This handle lever swings 72° back from upright on a clamp's base and works two links pivoted 64 mm above its own pivot, with 9.9 kN pulling those pivots apart on each side and a hand pushing 200 N about 140 mm up. It straddles base and links, both 20 mm wide, with a 0.5 mm wave washer each side at the base that needs a 0.5 to 0.9 mm gap; each pivot is a bolt with a 9.94 mm shank 34 mm long, knurled to 10.1 mm under an 11.5 mm head. From the lower pivot (x rearward, z up), it stops forward on the links' rear edges between (11.4, 48.9) and (11.0, 52.9), and backward on a 5 mm pin at (19.5, -6) that stands out 5 mm each side of the base. A grip goes on 20 mm behind the pivots from z = 95.5, its socket 19.5 x 13 mm at the mouth, tapering, 81.5 mm deep, with a bead 71.5 mm in. Yearly need: 5,000.

A fork, a solid bridge and an offset tang in one piece call for a forging at this volume. C45 is drop forged solid, lying flat, with 5° of draft, and hardened and tempered.

A side cutter then opens the gap from the front to 21.4, which gives each wave washer 0.7. The bridge stays behind the links, and a 4 mm land on it meets their rear edges as the forward stop. A shallow round seat in the back of each leg lands on the stop pin.

Spot faces 34 apart match the bolts' shanks and leave 6.3 of leg at each eye. After draft, the lower eye keeps about 60 mm² beside its 10 bore: 9,900 / 60 = 165 MPa.

The tang is 20.5 x 14 at the grip's mouth, 1 mm over the socket, and tapers so that the grip starts easily. A waist near its end takes the bead.

The part in build123d (millimetres):

```python
"""Lever, upright as when closed. The origin is 33 below the lower pivot B, x rearward and z up; pivots and stops are (x, z)."""

from math import acos, asin, degrees
from build123d import *

B = Vector(0, 33)  # lever on base
C = Vector(0, 97)  # links in lever
D = Vector(1.3, 71)  # links on arm, behind the line B-C: 2 degrees of the lever past dead centre
OPEN = 72  # swing of the lever
BORE = 10
ROOT_R = 0.3
SHEET = 5
GAP = 10
CHEEK_Y = GAP / 2 + SHEET
BASE_L = 54
STOP = Vector(19.5, 27)
STOP_D = 5
LINK_TOP_R, LINK_FOOT_R = 10, 11
DRAFT, FORGE_R = 5, 1.5
SHOULDER_Z, SHOULDER_R = 113, 5
LEVER_OUTLINE = [
    (B.X, B.Y, 11),  # lower eye
    (14, 77.5, -3), (16.5, 85.5, 4),  # step under the bridge
    (27.5, SHOULDER_Z - 3, 3),  # shoulder
    (C.X, C.Y, 11.5),  # upper eye
    (87, 66, 100),  # swell of the legs
]
FORK_Y, CROWN_R = 18.5, 5
LEVER_PLAN = [(-15, 17), (0, FORK_Y), (12, 17.3), (32, 4)]  # crowned legs, tapered bridge
WAVE_GAP = 0.7
FORK_GAP = 2 * (CHEEK_Y + WAVE_GAP)
SPOT_D, SPOT_Y = 14, 17
TANG_X, TANG_W, TANG_T = 20, 20.5, 14
FLANK = (C - D).normalized().rotate(Axis.Z, degrees(asin((LINK_FOOT_R - LINK_TOP_R) / (C - D).length)))
HEEL = D + FLANK.rotate(Axis.Z, -90) * LINK_FOOT_R + FLANK * 10
BRIDGE = [Vector(9, 119), HEEL + FLANK * 4, HEEL, HEEL + Vector(0, -6).rotate(Axis.Z, 15)]
STOP_SEAT = B + (STOP - B).rotate(Axis.Z, OPEN) + Vector((SPOT_D - STOP_D) / 2, 0)
GRIP_ROWS = [(128.5, 28, 20, 7.5), (173, 31.5, 23, 10), (200, 29.5, 21, 10)]
GRIP_Z = GRIP_ROWS[0][0]
TANG_ROWS, TIP_R = [(GRIP_Z, 0), (195, 1.5), (200, 2.8), (202, 1.6), (208, 2)], 4
UP = (Align.CENTER, Align.CENTER, Align.MIN)


def tangents(circles):
    """Straight runs of an outline that goes anticlockwise round circles (x, y, r); r < 0 is a hollow."""
    runs = []
    for (x0, y0, r0), (x1, y1, r1) in zip(circles, circles[1:] + circles[:1]):
        span = Vector(x1 - x0, y1 - y0)
        out = span.normalized().rotate(Axis.Z, -degrees(acos((r0 - r1) / span.length)))
        runs.append((Vector(x0, y0) + out * r0, Vector(x1, y1) + out * r1))
    return runs


def outline(circles):
    runs = tangents(circles)
    with BuildSketch(mode=Mode.PRIVATE) as sketch:
        with BuildLine():
            for (start, end), (onward, _) in zip(runs, runs[1:] + runs[:1]):
                Line(start, end)
                TangentArc(end, onward, tangent=end - start)
        make_face()
    return sketch.sketch


def tang(under=0, longer=0):
    """The tapered part of the lever that carries the grip."""
    with BuildPart() as taper:
        *rows, (tip, tip_less) = TANG_ROWS
        for z, less in *rows, (tip + longer, tip_less):
            with BuildSketch(Plane((TANG_X, 0, z))):
                SlotOverall(TANG_W - less - under, TANG_T - less - under)
        loft(ruled=True)
        fillet(taper.edges().group_by(Axis.Z)[-1], TIP_R)
    return taper.part


def lever_forging():
    with BuildPart() as forging:
        with BuildSketch(Plane.XZ):
            add(outline(LEVER_OUTLINE))
        extrude(amount=FORK_Y + 1, taper=DRAFT)
        with BuildSketch() as plan:
            Polygon(*[(x, -y) for x, y in LEVER_PLAN], *LEVER_PLAN[::-1], align=None)
            fillet(plan.vertices().sort_by(Axis.X)[2:-2], CROWN_R)
        extrude(amount=GRIP_Z, mode=Mode.INTERSECT)
        side = [e for f in forging.faces() if f.normal_at().Y < -0.5 for e in f.edges()]
        fillet([e for e in side if side.count(e) == 1], FORGE_R)
        mirror(about=Plane.XZ)
        with BuildSketch(Plane((TANG_X, 0, GRIP_Z))):
            SlotOverall(TANG_W, TANG_T)
        extrude(amount=SHOULDER_Z - 2 * FORGE_R - GRIP_Z)
        fillet(forging.edges(Select.NEW), SHOULDER_R)
        add(tang())
    return forging.part


with BuildPart() as lever:
    add(lever_forging())
    with BuildSketch(Plane.XZ):  # gap of the fork
        Polygon(*BRIDGE, (BRIDGE[-1].X, 0), (-BASE_L, 0), (-BASE_L, BRIDGE[0].Y), align=None)
    extrude(amount=FORK_GAP / 2, both=True, mode=Mode.SUBTRACT)
    with Locations(Plane.XZ), Locations(STOP_SEAT):
        Hole(SPOT_D / 2)
    with Locations(Plane.XZ.offset(SPOT_Y), Plane.XZ.offset(-SPOT_Y - SHEET)), Locations(B, C):
        Cylinder(SPOT_D / 2, SHEET, align=UP, mode=Mode.SUBTRACT)
    with Locations(Plane.XZ.offset(SPOT_Y)), Locations(B, C):
        CounterSinkHole(BORE / 2, BORE / 2 + ROOT_R, counter_sink_angle=90)

result = lever.part
```
